Anyone walking round the bed brushes the footboard's ends with a leg. Each end needs padding over its wooden core, under a tight sewn cover.

- Profile of the finished end, from its lower rear corner: a straight back, 272 mm high; a flat top, 14 mm long; then a front of R105 through 60°, 12 mm straight, and R230 down to the flat bottom.
- The cover rounds this profile at 10 mm all the way round, and the padding must leave that rounding free.
- The padding is fixed to the flat end of the core, which is the face of a plywood rib with the edges of plywood and pine round it.
- With the cover over it, it may stand out at most 12 mm from the core. The cover is 1 mm thick, and lies double where its end panel is sewn in.
- It bears knocks only, no steady load.
- Two per bed, 10,000 a year. The two ends are mirror images.

A flat piece of slab polyurethane foam does this, 10 mm thick. With 2 mm of cover at the seam it takes up just the 12 mm allowed, so the foam can be no thicker. It is die-cut, because the outline is curved and 10,000 identical pieces soon repay a die.

The outline is the finished profile drawn in by 10 mm all round: 252 mm high and about 122 mm at its deepest. The cover can then turn its 10 mm rounding past the foam's edge. Foam cut to the full profile would fill the corner and make it bulge.

The edges stay square, as a die leaves them. With two flat faces and no holes, the same piece turned over fits the other end, so one die serves both.

The model, in FreeCAD:

```python
"""Footboard end foam."""

import FreeCAD as App
import Part
from FreeCAD import Vector
from math import cos, radians, sin, sqrt

RAIL_R = 10
RAIL_FOAM = 10
PAD = 12
HEIGHT, TOP = 272, 14
UPPER_R, LOWER_R, ANGLE = 105, 230, 60

inset = RAIL_R
thickness = RAIL_FOAM
x = -thickness / 2

# The upper rounding, from the flat top
upper_r = UPPER_R - inset
upper_y, upper_z = -TOP, HEIGHT - inset - upper_r
turn = radians(90 + ANGLE)
half_turn = radians(90 + ANGLE / 2)
upper_start = Vector(x, -TOP, HEIGHT - inset)
upper_mid = Vector(x, upper_y + upper_r * cos(half_turn), upper_z + upper_r * sin(half_turn))
upper_end = Vector(x, upper_y + upper_r * cos(turn), upper_z + upper_r * sin(turn))

# The lower rounding, after a straight of PAD, down to the inset bottom
lower_r = LOWER_R - inset
lower_start = Vector(x, upper_end.y - PAD * sin(turn), upper_end.z + PAD * cos(turn))
lower_y = lower_start.y - lower_r * cos(turn)
lower_z = lower_start.z - lower_r * sin(turn)
lower_mid = Vector(x, lower_y - lower_r, lower_z)
lower_end = Vector(x, lower_y - sqrt(lower_r**2 - (inset - lower_z) ** 2), inset)

top_corner = Vector(x, -inset, HEIGHT - inset)
bottom_corner = Vector(x, -inset, inset)

profile = Part.Wire([
    Part.LineSegment(top_corner, upper_start).toShape(),
    Part.Arc(upper_start, upper_mid, upper_end).toShape(),
    Part.LineSegment(upper_end, lower_start).toShape(),
    Part.Arc(lower_start, lower_mid, lower_end).toShape(),
    Part.LineSegment(lower_end, bottom_corner).toShape(),
    Part.LineSegment(bottom_corner, top_corner).toShape(),
])

result = Part.Face(profile).extrude(Vector(thickness, 0, 0))
Part.show(result)
```
